- Job: keep loose objects on the floor from scraping a laser scanner that hangs under the nose of a delivery robot.
- Datum: the scanner's axis where it meets the underside of an 8 mm mounting plate, 106 mm above the floor.
- The scanner's body is 60 mm long and 62 mm wide. Below it a round window, 46 mm across at its end, reaches 60 mm down.
- The scanner looks ahead and to the sides; the rear 100 degrees may be blocked.
- The plate has two M4 threads 54 mm behind the axis, 20 mm either side of centre.
- Swivelling castors sweep to within 40 mm of the centreline. A moving bumper comes back to 38 mm ahead of the axis.
- Leave at least 30 mm above the floor.
- Load: 30 N upward at the front tip, without touching the scanner.
- 20 a year, indoors.

One strip of 2 mm 5052 sheet, laser-cut and bent twice, does the job: a flange under the plate, an upright behind the scanner and a foot below it.

The strip is 68 mm wide, which leaves 6 mm to the castors on each side. The upright stands 34 mm behind the axis, 4 mm clear of the body, and hides only the rear 90 degrees. The foot runs to 28 mm ahead of the axis, past the window's 23 mm radius, and stays 10 mm behind the bumper at full stroke.

The foot's top is 6 mm below the window and its underside 38 mm above the floor. With 30 N at the tip, bending of foot and upright adds up to about 3.5 mm, so the window stays free. The skid is a scrape guard. It would bend if the robot's weight came down on it.

The model, in build123d:

```python
"""Laser skid, in its place on the robot: z is the height above the floor, the nose points to -x, and the brief's datum is at (-298, 0, 106)."""

import math
from build123d import *

SIDES = (-1, 1)  # left, right
X = Vector(1, 0, 0)
Z = Vector(0, 0, 1)
DOWN = (Align.CENTER, Align.CENTER, Align.MAX)
CUT = Mode.SUBTRACT
CLEAR = {3: 3.4, 4: 4.5, 5: 5.5, 6: 6.6, 8: 9}  # ISO 273 medium
SKIRT_Z = 45
MOUNT_Z = 106
LOW_LASER_X = -298
SHEET_T = 2
SHEET_R = 2


def at(x, y, z, way=Z):
    """A fastener's place: its head looks along way."""
    way = Vector(way)
    return Location(Plane((x, y, z), x_dir=X if abs(way.X) < 1e-6 else Z.cross(way), z_dir=way))


def flank(y):
    """Sketch plane for x and z; its normal is -y."""
    return Plane.XZ.offset(-y)


def holes(places, d, depth, under=0):
    """Holes along each place's -z, starting that far under it."""
    with Locations(*[p * Pos(0, 0, -under) for p in places]):
        Cylinder(d / 2, depth, align=DOWN, mode=CUT)


def prism(plane, face, depth, mode=Mode.ADD):
    extrude(plane * face, abs(depth), dir=plane.z_dir * math.copysign(1, depth), mode=mode)


def path(*steps):
    """A closed face through points; a step of two points is an arc through the first."""
    here, edges = steps[0], []
    for step in (*steps[1:], steps[0]):
        arc = not isinstance(step, Vector) and not isinstance(step[0], (int, float))
        end = step[1] if arc else step
        if (Vector(end) - Vector(here)).length > 1e-6:
            edges.append(Edge.make_three_point_arc(here, *step) if arc else Edge.make_line(here, end))
        here = end
    face = Face(Wire(edges))
    return face if face.normal_at().Z > 0 else -face


def bent(points, t, r):
    """Section of a sheet with one face on the points and its metal on their left, bent at inside radius r (or one for each corner)."""
    p = [Vector(q) for q in points]
    ways = [(b - a).normalized() for a, b in zip(p, p[1:])]
    lefts = [Z.cross(w) for w in ways]
    radii, faces = r if isinstance(r, tuple) else [r] * len(p), []
    for off in (0, t):
        marks = [[p[0] + lefts[0] * off]]
        for k in range(1, len(p) - 1):
            turn = math.copysign(1, ways[k - 1].cross(ways[k]).Z)
            reach = radii[k - 1] + t if turn > 0 else -radii[k - 1]
            middle = (lefts[k - 1] + lefts[k]).normalized()
            centre = p[k] + middle * (reach / middle.dot(lefts[k]))
            marks.append([centre + n * (off - reach) for n in (lefts[k - 1], middle, lefts[k])])
        faces.append([*marks, [p[-1] + lefts[-1] * off]])
    steps = []
    for mark in faces[0] + [m[::-1] for m in reversed(faces[1])]:
        steps += [mark[0], (mark[1], mark[2])] if len(mark) == 3 else mark
    return path(*steps)


SKID_SCREWS = [at(LOW_LASER_X + 54, s * 20, MOUNT_Z - SHEET_T, -Z) for s in SIDES]

x, foot = LOW_LASER_X + 34, SKIRT_Z - 7
with BuildPart() as part:
    prism(flank(34), bent([(x + 32, MOUNT_Z), (x, MOUNT_Z), (x, foot + SHEET_T), (LOW_LASER_X - 28, foot + SHEET_T)], SHEET_T, SHEET_R), 68)
    holes(SKID_SCREWS, CLEAR[4], SHEET_T)

result = part.part
```
